Where the belt of a baggage tray turns back at the front, it needs a small free-running roller. The belt is 450 wide and 2 thick and runs both ways at 0.45 m/s. Measured from the roller's axis, a fixed wedge comes as near as 19 above, a plate lies 22 below and a nose piece 19 ahead; tensioning moves the roller up to 3 forward, in slots that would let it go 5, and the belt must pass them all. The axle stands still: it is 14 thick, with 12 mm journals for two 6901 bearings (12 × 24 × 6) whose outer faces are 486 apart. Together the belt's two runs pull with up to 1,000 N at peak. Grit falls in from the bags. We build 40 trays a year, one roller in each.

The 19 mm to the nose piece, less 3 of tensioning travel and 2 of belt, leave a radius of 14. So the roller can be 28 at most, and a 24 mm bearing has to fit inside it. A 6061 tube of 28 × 3 meets both: bored 23.99 and 6 deep at each end, it keeps 2 mm of wall round the bearings and a 1 mm shoulder behind them. The 22 bore clears the 14 axle by 4 all round.

At 28 nothing is left over, though: at full tension the belt would rub on a nose piece 19 ahead. A thinner roller would lose wall round the bearings and bend more, so I ask the nose piece's designer to cut its rear face back by 1, to 20 from the axis. The belt then passes it by 1. The slots don't stop the axle at 3, so whoever tensions the belt must.

It is cut from stock tube, 486 long, and only the seats are machined. The belt runs on the plain outside, with 18 mm to spare at each end for wandering.

Under 1,000 N spread over the belt's width, the middle sees 64 N m, or 48 N/mm² on 1,330 mm³. Strength is no problem, but a tube this slim bends by about 1.2 mm at that peak. I accept that for the low nose; a thicker roller would take still more off the nose piece.

The model, in CadQuery:

```python
"""Nose roller."""

import cadquery as cq

LEAD_IN = 0.5
M7 = -0.01
NOSE_D = 28
NOSE_BORE = 22
NOSE_L = 486
BEARINGS = {"6002": (15, 32, 9, 20.4), "6204": (20, 47, 14, 28.6), "6804": (20, 32, 7, 23.8), "6901": (12, 24, 6, 15.8), "6903": (17, 30, 7, 21.2)}


def bearing_seat(number):
    """The bore and the depth that a housing has for this bearing."""
    return BEARINGS[number][1] + M7, BEARINGS[number][2]


d = NOSE_D
bore = NOSE_BORE
half = NOSE_L / 2
bearing = "6901"

seat, wide = bearing_seat(bearing)
tube = (
    cq.Workplane("XY")
    .circle(d / 2)
    .circle(bore / 2)
    .extrude(half, both=True)
    .faces(">Z").workplane().circle(seat / 2).cutBlind(-wide)
    .faces("<Z").workplane().circle(seat / 2).cutBlind(-wide)
    .faces("<Z or >Z").edges().chamfer(LEAD_IN)
)

result = tube
```
